Behind a robot's elbow, four round plugs join the wrist's cables to the main harness. They need a cover that a fitter can remove.

Datum: the forearm's axis, on the elbow's flat rear face; y across, z up.

- Rear face: y = ±67, z = −66 to 67 mm, with M5 threads at y = ±56, z = −54 and 56.
- A plate with the plugs stands on this face. It spans y = ±47 at z = 5 to 27, and narrows to y = ±27 at its top, z = 59.
- The plugs reach 31 mm out from the face. Their leads leave downward and turn into the elbow at about z = −33.
- Paint mist outside; the joint must keep it out.
- The elbow swings past fixtures, so the cover has to survive a knock.
- 300 a year.

The plugs stand 31 mm out, so the cavity is 35 mm deep and leaves 4 mm above them. With a 5 mm roof the cover is 40 mm high, and its outline follows the rear face.

I sand cast it in A356: stiff enough for knocks, and cheap in patterns at 300 a year. Walls are about 6 mm. The outside has 1.5° of draft and the cavity 2°, so both leave the sand cleanly.

The cavity is wide in the middle and drawn in at top and bottom. It clears the plate and the bend of the leads, and leaves four solid corners for the screws. M5 × 30 screws clamp 20 mm of metal there. Their heads sit in 12 mm grooves that open outward, so a key reaches them and paint can be wiped out.

Only the rim, the holes and the grooves are machined. The rim sits on sealant, then the screws pull it down.

The part in build123d (millimetres):

```python
"""Back cover. The origin lies on the axis that the elbow swings about: the rear face is at x = -105, the forearm's axis at z = 130, and the cover stands out toward -x."""

import math
from functools import cache
from typing import NamedTuple
from build123d import *

X, Y, Z, O = Vector(1, 0, 0), Vector(0, 1, 0), Vector(0, 0, 1), Vector(0, 0, 0)
J4_Z = 130
STOCK = 3  # on cast faces that are machined
DRAFT = 1.5
PITCH = {3: 0.5, 4: 0.7, 5: 0.8, 6: 1, 8: 1.25, 10: 1.5, 12: 1.75, 16: 2}
TAP_DRILL = {3: 2.5, 4: 3.3, 5: 4.2, 6: 5, 8: 6.8, 10: 8.5, 12: 10.2, 16: 14}
CLEARANCE = {3: 3.4, 4: 4.5, 5: 5.5, 6: 6.6, 8: 9, 10: 11, 16: 18}
COUNTERBORE = {3: 6, 4: 8, 5: 9.5, 6: 11, 8: 15, 10: 18}
CAP_HEAD = {3: (5.5, 2.5), 4: (7, 3), 5: (8.5, 4), 6: (10, 5), 8: (13, 6), 10: (16, 8), 12: (18, 10), 16: (24, 14)}  # head, key
BUTTON_HEAD = {3: (5.7, 1.65, 2), 4: (7.6, 2.2, 2.5), 5: (9.5, 2.75, 3)}  # head, height, key
CAPTIVE_WASHER = (9, 0.8)  # across, thick: under the head of an M4 cap screw to ISO 10644


def frame(at, way, x=None):
    way = Vector(way)
    across = x or (Y if abs(way.normalized().X) > 0.9 else X)
    return Plane(at, across - way * across.dot(way) / way.dot(way), way)


def grid(xs, ys, zs):
    return [Vector(x, y, z) for x in xs for y in ys for z in zs]


def band(circles, grow=0):
    """The outline wrapped anticlockwise round circles (x, y, r); a negative r is a hollow bend."""
    rounds = [(Vector(x, y), r + grow) for x, y, r in circles]
    runs = []
    for (a, ra), (b, rb) in zip(rounds, rounds[1:] + rounds[:1]):
        out = (b - a).normalized().rotate(Axis.Z, -math.degrees(math.acos((ra - rb) / (b - a).length)))
        runs.append((a + out * ra, b + out * rb))
    edges = []
    for (p, q), (after, _) in zip(runs, runs[1:] + runs[:1]):
        edges += [Edge.make_line(p, q), Edge.make_tangent_arc(q, q - p, after)]
    return Face(Wire(edges))


def corners(x0, x1, y0, y1, r):
    return [(x0 + r, y0 + r, r), (x1 - r, y0 + r, r), (x1 - r, y1 - r, r), (x0 + r, y1 - r, r)]


def rod(at, way, d, length):
    return Solid.make_cylinder(d / 2, length, frame(at, way))


def block(a, b):
    low = [min(p, q) for p, q in zip(a, b)]
    return Solid.make_box(*(abs(q - p) for p, q in zip(a, b)), Plane(low))


def drafted(face, way, height, edge=0, bevel=0, draft=DRAFT):
    """An extrusion with draft, its far edge bevelled and rounded."""
    solid = Solid.extrude_taper(face if face.normal_at().dot(way) > 0 else -face, way * height, draft)
    rim = lambda: solid.faces().sort_by(Axis(O, way))[-1].edges()
    if bevel:
        solid = solid.chamfer(bevel, None, rim())
    return solid.fillet(edge, rim()) if edge else solid


def spun(at, way, points, r=0):
    """A solid of revolution through points (radius, height), from the axis and back to it."""
    face = Face(Wire.make_polygon([(0, 0, points[0][1]), *((a, 0, h) for a, h in points), (0, 0, points[-1][1])]))
    if r:
        face = face.fillet_2d(r, [v for v in face.vertices() if v.X > 0])
    return Solid.revolve(face, 360, Axis.Z).moved(frame(at, way).location)


class Facing(NamedTuple):
    """All that lies in the box from a to b is faced off; way points out of the face."""
    a: tuple
    b: tuple
    way: Vector

    def solids(self):
        return [block(self.a, self.b)]


def faced(at, way, reach=900):
    plane = frame(at, way)
    return Facing(tuple(plane.from_local_coords((-reach, -reach, 0))), tuple(plane.from_local_coords((reach, reach, 100))), way)


class Pocket(NamedTuple):
    """A pocket whose outline is wrapped round circles of the plane, which lies at its mouth."""
    plane: Plane
    way: Vector
    circles: list
    depth: float

    def outline(self, grow=0):
        return self.plane * band(self.circles, grow)

    def solids(self):
        return [Solid.extrude(self.outline(), -self.way * self.depth)]


class Holes(NamedTuple):
    """Holes from their mouths. end: point, flat or through. tap: the thread's size, to the depth given as thread."""
    at: list
    way: Vector
    d: float
    depth: float
    end: str = "through"
    tap: int = 0
    thread: float = 0
    pitch: float = 0
    reamed: bool = False

    def from_behind(self):
        return self._replace(at=[Vector(p) - self.way * self.depth for p in self.at], way=-self.way)

    def solids(self):
        r = self.d / 2
        steps = [(r, -self.depth), (r, 0)]
        if self.tap:
            core = [(r, -self.depth), (r, -self.thread)] if self.thread < self.depth else []
            steps = [*core, (self.tap / 2, -self.thread), (self.tap / 2, 0)]
        if self.end == "point":
            steps = [(0.01, -self.depth - 0.6 * r), *steps]
        return [spun(p, self.way, steps) for p in self.at]


class Bolts(NamedTuple):
    """Screws across a joint face: at lies on it, way points to the heads, grip is what they clamp."""
    at: list
    way: Vector
    size: int
    length: float
    grip: float
    kind: str = "ISO4762"

    def on(self, place):
        return self._replace(at=[(place * Pos(p)).position for p in self.at], way=(place * Pos(self.way)).position - place.position)

    def lifted(self, height):
        return [Vector(p) + self.way * height for p in self.at]

    def tapped(self, through=0, under=0):
        pitch = PITCH[self.size]
        thread = through or math.ceil(self.length - self.grip + 1.5 * pitch)
        depth = through or math.ceil(thread + 2 * pitch)
        return Holes(self.lifted(-under), self.way, TAP_DRILL[self.size], depth, "through" if through else "point", self.size, thread, pitch)

    def clear(self, from_face=False, over=0):
        if from_face:
            return Holes(self.lifted(over), -self.way, CLEARANCE[self.size], self.grip - over)
        return Holes(self.lifted(self.grip), self.way, CLEARANCE[self.size], self.grip - over)

    def sunk(self, depth, d=0):
        return Holes(self.lifted(self.grip + depth), self.way, d or COUNTERBORE[self.size], depth, "flat")

    def scallops(self, plane, centre, width, depth):
        """Grooves for the heads, open away from the centre."""
        spots = [plane.to_local_coords(Vector(p)) for p in self.at]
        outs = [p + Vector(p.X - centre[0], p.Y - centre[1]).normalized() * width for p in spots]
        mouth = plane.offset(plane.to_local_coords(self.lifted(self.grip + depth)[0]).Z)
        return [Pocket(mouth, self.way, [(p.X, p.Y, width / 2), (q.X, q.Y, width / 2)], depth) for p, q in zip(spots, outs)]

    def screws(self):
        screw = make_screw(self.kind, self.size, self.length)
        return [frame(p, self.way).location * screw for p in self.lifted(self.grip)]


def cut(*features):
    """Takes machined features off the part that is being built."""
    if features:
        add([solid for feature in features for solid in feature.solids()], clean=False, mode=Mode.SUBTRACT)


CASE_HALF = 67
CASE_TOP = 197
CASE_BACK = -105
CASE_SILL = 64
BACK_COVER_H = 40
BACK_BOLTS = Bolts(grid([CASE_BACK], (-56, 56), (76, 186)), -X, 5, 30, 20)
BACK_RIM = Plane.YZ.offset(CASE_BACK + STOCK)


def back_cover_outside():
    return drafted(BACK_RIM * band(corners(-CASE_HALF, CASE_HALF, CASE_SILL, CASE_TOP, 12)), -X, BACK_COVER_H + STOCK, 8)


def back_cover_room():
    inside = [(-28, 81, 11), (28, 81, 11), (49, 102, 12), (49, 160, 12), (28, 180, 11), (-28, 180, 11), (-49, 160, 12), (-49, 102, 12)]
    return drafted(BACK_RIM.offset(1) * band(inside), -X, BACK_COVER_H + STOCK - 4, 5, draft=2)


BACK_COVER_CUTS = [faced((CASE_BACK, 0, 0), X), BACK_BOLTS.clear(True), *BACK_BOLTS.scallops(Plane.YZ, (0, J4_Z), 12, 21)]


def hexagon(across, z, depth):
    points = [Vector(across / math.sqrt(3), 0, z).rotate(Axis.Z, 60 * k) for k in range(6)]
    return Solid.extrude(Face(Wire.make_polygon(points)), -Z * depth)


@cache
def make_screw(kind, size, length):
    r, tip = size / 2, min(0.12 * size, 0.6)
    if kind in ("ISO4762", "ISO10644"):
        (head, key), top = CAP_HEAD[size], size
        crown = [(r, 0), (head / 2, 0), (head / 2, 0.9 * top), (head / 2 - 0.1 * top, top)]
    elif kind == "ISO7380":
        head, top, key = BUTTON_HEAD[size]
        crown = [(r, 0), (head / 2, 0), (head / 2, 0.15 * top), (0.45 * head, 0.4 * top), (0.21 * head, top)]
    else:
        top, key, crown = 0, size / 2, [(r, 0)]
    with BuildPart() as part:
        add(spun(O, Z, [(r - tip, -length), (r, tip - length), *crown]))
        add(hexagon(key, top, 0.55 * (top or size * 0.8)), mode=Mode.SUBTRACT)
        if kind == "ISO10644":
            add(rod(O, -Z, *CAPTIVE_WASHER))
    return part.part


outside = back_cover_outside()
room = back_cover_room()
features = BACK_COVER_CUTS

with BuildPart() as part:
    add(outside)
    add(room, mode=Mode.SUBTRACT)
    cut(*features)

result = part.part
```
